A hand-turned dial winds a line that tightens a prosthetic hand. This fixed ring holds the dial against the line's pull, and lets it click round the other way.

Datum: dial axis, and the frame face on which the ring rests.

- Frame and cover leave a 28.5 mm bore, 4 mm high. Above that the cover has a 23 mm opening with three notches at 120°, 3.9 mm wide, reaching radius 13.45.
- The spool has a 16.5 mm body and, above it, a 22.2 mm crown. A spring presses it down with 4.4 N. The crown's underside will be made to match this ring.
- The user lifts the spool by 1.8 mm to release it.
- Holding torque: 0.5 N m.
- The line winds at 4.5 mm radius and pulls the spool counterclockwise, seen from above; one click may take in 1.75 mm at most.
- Sweat and rinsing water get in. Yearly need: 200.

One click of 1.75 mm at 4.5 mm radius is 22°, so at least 17 teeth are needed. I take 18, at 20° and 1.6 mm a click.

The teeth stand on a face, because the spool releases by lifting. They are 1.4 mm high, which leaves 0.4 mm clear at full lift. One flank is upright and holds; the other slopes, so winding rides over it. They overlap the spool's crown between radii 8.5 and 11.1. At 0.5 N m the flank force is about 51 N. Even on a single tooth of 2.6 x 1.4 mm that is 14 MPa, against about 48 for sintered PA12.

The ring is 28 mm across and 4 mm thick, with 1.7 mm of floor under the teeth. Three keys, 3.6 mm wide and 2 mm high, rise into the cover's notches and carry the torque. Sintering makes the fine teeth and keys together without a tool, and nylon does not rust.

The part in CadQuery (millimetres):

```python
"""Ratchet ring. Z runs up the dial axis; the frame face on which the ring rests is at z = 31.6."""

import cadquery as cq

PLAY = 0.25  # a side, between printed faces that move
PLATE_FLOAT = 0.4  # each way, that the cover may shift against the frame; the crown clears its opening by this
KNOB_TURN = -30
WELL_D = 23
KEY_W, KEY_REACH, RING_FLANGE_D, RING_Z, RING_RIM, RING_TOP = 3.6, 13.3, 28, 31.6, 35.6, 37.6
TEETH = 18
TEETH_Z = 33.3
TOOTH_H = 1.4
TOOTH_LAND = 0.5
TOOTH_RUN = 2.3
SPOOL_D = 16.5
CROWN_D = WELL_D - 2 * PLATE_FLOAT


def rod(d, z0, z1):
    return cq.Workplane("XY", origin=(0, 0, z0)).circle(d / 2).extrude(z1 - z0)


def saw_teeth():
    """Face teeth on z = 0 whose upright flanks look clockwise, against the line's pull."""
    tooth = (
        cq.Workplane("YZ")
        .polyline([(0, 0), (TOOTH_RUN, 0), (TOOTH_LAND, TOOTH_H), (0, TOOTH_H)])
        .close()
        .extrude(CROWN_D)
        .intersect(rod(CROWN_D, 0, TOOTH_H))
        .cut(rod(SPOOL_D + 2 * PLAY, 0, TOOTH_H))
    )
    return (
        cq.Workplane("XY")
        .polarArray(0, 0, 360, TEETH)
        .eachpoint(lambda loc: tooth.val().moved(loc))
    )


keys = (
    cq.Workplane("XY", origin=(0, 0, RING_RIM))
    .polarArray(0, 60, 360, 3)
    .box(KEY_REACH, KEY_W, RING_TOP - RING_RIM, centered=(False, True, False))
)

ring = (
    rod(RING_FLANGE_D, RING_Z, RING_RIM)
    .faces("<Z")
    .edges()
    .chamfer(0.3)
    .union(keys)
    .cut(rod(WELL_D, TEETH_Z, RING_TOP))
    .cut(rod(SPOOL_D + 2 * PLAY, RING_Z, TEETH_Z))
    .union(saw_teeth().rotate((0, 0, 0), (0, 0, 1), KNOB_TURN).translate((0, 0, TEETH_Z)))
)

result = ring
```
